In a water pump this part turns the swing of a connecting rod into the straight 30 mm stroke of a ceramic plunger. All distances start at the axis of the 16 mm pin that joins it to the connecting rod; the pin is a press fit (H7/s6) in this part and turns in the rod. That rod's eye is 26 mm in diameter and 18 mm wide, with its edges rounded to 2.5 mm, and leans up to 8.6 degrees. The part slides in a 38 mm aluminium bore, closed ahead by an oil seal for a 20 mm rod, which sweeps from 30.5 to 67.5 mm. The plunger, with a 12.05 mm socket 10 mm deep, sits on a 1 mm washer at 72 mm and is held by a central M6 bolt. The push is 5.9 kN and the side thrust 0.9 kN, at 1,180 rpm. Oil lies behind the seal, and leaked water may reach the rod ahead of it. 9,000 are needed a year.

Water reaches one end and oil the other, so I use cold-drawn 304 stainless, turned from bar in one piece and ground where it slides. At its tightest, 0.039 mm, the pin's press fit stresses the bore to about 420 MPa, so the bar must be drawn to a yield of 450 MPa or more.

The crosshead is 37.94 mm in diameter and 44 mm long, which spreads the side thrust to about 0.5 MPa. A pocket of 18.4 x 31 mm takes the eye and gives it room to lean. It stops 15 mm ahead of the pin and leaves a 9 mm floor to carry the push into the stem.

As the crosshead moves, it displaces about 25 cm³ between itself and the oil seal. Four 5.5 mm holes through the floor let that air and oil pass. They lie just outside the stem.

The 20 mm stem runs to 72 mm, so the seal never leaves it. With its M6 hole it carries the push at about 20 MPa. A 12 mm spigot centres the washer and plunger.

CAD program (CadQuery, mm):

```python
"""Plunger rod. Crosshead and stem in one; z counts from the pin."""

import cadquery as cq

TAP_DRILL = {6: 5, 8: 6.8, 10: 8.5}  # a tapped hole is (thread, its depth, drilled depth)
SMALL_END_W = 18
PIN_BORE = 16
CROSSHEAD_D = 37.94
CROSSHEAD_BACK = -20
CROSSHEAD_FRONT = 24
POCKET_W, POCKET_H, POCKET_R, POCKET_END = SMALL_END_W + 0.4, 31, 5.5, 15
BREATHERS, BREATHER_D = [(x, y) for x in (-3.5, 3.5) for y in (-12.6, 12.6)], 5.5  # they vent the room between crosshead and oil seal
STEM_D, STEM_END, SPIGOT_D, SPIGOT_L, STEM_TAP = 20, 72, 12, 10, (6, 18, 21)


def turned(*profile):
    """A round body about z, through points (diameter, z)."""
    return (
        cq.Workplane("XZ")
        .polyline([(d / 2, z) for d, z in profile])
        .close()
        .revolve(360, (0, 0, 0), (0, 1, 0))
    )


def front(z):
    return cq.Workplane("XY", origin=(0, 0, z))


ROD_PROFILE = [(CROSSHEAD_D - 1, CROSSHEAD_BACK), (CROSSHEAD_D, CROSSHEAD_BACK + 0.5), (CROSSHEAD_D, CROSSHEAD_FRONT - 0.5), (CROSSHEAD_D - 1, CROSSHEAD_FRONT),
               (STEM_D, CROSSHEAD_FRONT), (STEM_D, STEM_END - 1.5), (STEM_D - 1, STEM_END), (SPIGOT_D, STEM_END), (SPIGOT_D, STEM_END + SPIGOT_L - 0.5), (SPIGOT_D - 1, STEM_END + SPIGOT_L)]

pocket = (
    front(CROSSHEAD_BACK)
    .rect(POCKET_W, POCKET_H)
    .extrude(POCKET_END - CROSSHEAD_BACK)
    .edges("|Z")
    .fillet(POCKET_R)
)
pin_bore = cq.Workplane("YZ").circle(PIN_BORE / 2).extrude(CROSSHEAD_D, both=True)
breathers = (
    front(CROSSHEAD_FRONT)
    .pushPoints(BREATHERS)
    .circle(BREATHER_D / 2)
    .extrude(POCKET_END - CROSSHEAD_FRONT)
)

thread, depth, drilled = STEM_TAP

rod = (
    turned((0, CROSSHEAD_BACK), *ROD_PROFILE, (0, STEM_END + SPIGOT_L))
    .cut(pocket)
    .cut(pin_bore)
    .cut(breathers)
    .copyWorkplane(front(STEM_END + SPIGOT_L))
    .hole(thread, depth)
    .copyWorkplane(front(STEM_END + SPIGOT_L))
    .hole(TAP_DRILL[thread], drilled)
)

result = rod
```
